Wanted: the body of a sliding guide for a 25 mm rod that steadies a mower's deck.

- Inside it sit a bronze bush, 32 mm outside and 18 mm long, and a rod wiper at each end, 32 mm outside and 5 mm wide. The space between them is packed with grease. All three are pressed in.
- It hangs in a bracket with two 4 mm plates, 50 mm apart over their outer faces, each with a 40.6 mm hole; the lower hole is open at the front. The upper plate has four M5 screws on a 51 mm circle.
- The rod pushes sideways with up to 3.5 kN. The bush's middle is 35 mm below the bracket's top face.
- The rod brings mud and wet clippings with it.
- Make 300 a year.

Bush and wipers share one outside diameter, so the bore can be a plain 32 mm hole from end to end. It is finished in one pass on the lathe, which keeps all three seats in line. Both mouths have a 0.5 mm chamfer to lead the parts in.

The body is 40 mm in diameter and reaches 50 mm down, so it ends level with the bracket's lower plate and is supported there. The wall is 4 mm. Treated as a beam between the two plates, it bends with 3,500 x 33 x 13 / 46 = 33 N m. That is 9 MPa, so S235 is ample.

The flange is 62 mm wide and 8 mm thick, with four 5.5 mm holes. It stops the body from dropping through. I plate the housing with zinc, because a powder coat would take up part of the 0.6 mm clearance in the bracket.

The part in build123d (millimetres):

```python
"""Guide housing."""

import math
from build123d import *

TUBE = 50
GUIDE_BODY = 40
GUIDE_FLANGE_D = 62
GUIDE_FLANGE_T = 8
GUIDE_PCD = 51
GUIDE_SEAT = 32
CLEAR = {3: 3.4, 4: 4.5, 5: 5.5, 6: 6.6, 8: 9, 10: 11, 12: 13}
BASE = (Align.CENTER, Align.CENTER, Align.MIN)
CUT = Mode.SUBTRACT


def polar(radius, degrees):
    return radius * math.cos(math.radians(degrees)), radius * math.sin(math.radians(degrees))


def circle_of(diameter, count, start=45):
    return [polar(diameter / 2, start + 360 * k / count) for k in range(count)]


def path_through(points, close=False):
    """Lines through points (x, y); a third number rounds that corner."""
    spots, marks, edges = [Vector(p[0], p[1]) for p in points], [], []
    for k, (point, spot) in enumerate(zip(points, spots)):
        if len(point) < 3 or not point[2]:
            marks.append((spot, spot))
            continue
        back, on = (spots[k - 1] - spot).normalized(), (spots[(k + 1) % len(spots)] - spot).normalized()
        half = math.radians(back.get_angle(on)) / 2
        reach = point[2] / math.tan(half)
        middle = spot + (back + on).normalized() * (point[2] / math.sin(half) - point[2])
        marks.append((spot + back * reach, middle, spot + on * reach))
    for k, mark in enumerate(marks):
        if len(mark) == 3:
            edges.append(Edge.make_three_point_arc(*mark))
        if close or k + 1 < len(marks):
            edges.append(Edge.make_line(mark[-1], marks[(k + 1) % len(marks)][0]))
    return Wire(edges)


def outline(points):
    """The face inside such a path."""
    area = sum(a[0] * b[1] - a[1] * b[0] for a, b in zip(points, [*points[1:], points[0]]))
    return Face(path_through(points if area > 0 else points[::-1], close=True))


def half_section(points):
    """Points (radius, z) as a face to revolve about z."""
    return Plane.XZ * outline(points)


def holes(diameter, spots, plane=Plane.XY, reach=(-200, 200)):
    """Round holes square to a plane."""
    with Locations(*[plane.location * Pos(x, y, reach[0]) for x, y in spots]):
        Cylinder(diameter / 2, reach[1] - reach[0], align=BASE, mode=CUT)


bore, body, flange = GUIDE_SEAT / 2, GUIDE_BODY / 2, GUIDE_FLANGE_D / 2
with BuildPart() as piece:
    revolve(half_section([(bore + 0.5, -TUBE), (body - 1, -TUBE), (body, 1 - TUBE), (body, 0), (flange, 0), (flange, GUIDE_FLANGE_T - 0.5), (flange - 0.5, GUIDE_FLANGE_T), (bore + 0.5, GUIDE_FLANGE_T), (bore, GUIDE_FLANGE_T - 0.5), (bore, 0.5 - TUBE)]), Axis.Z)
    holes(CLEAR[5], circle_of(GUIDE_PCD, 4))

result = piece.part
```
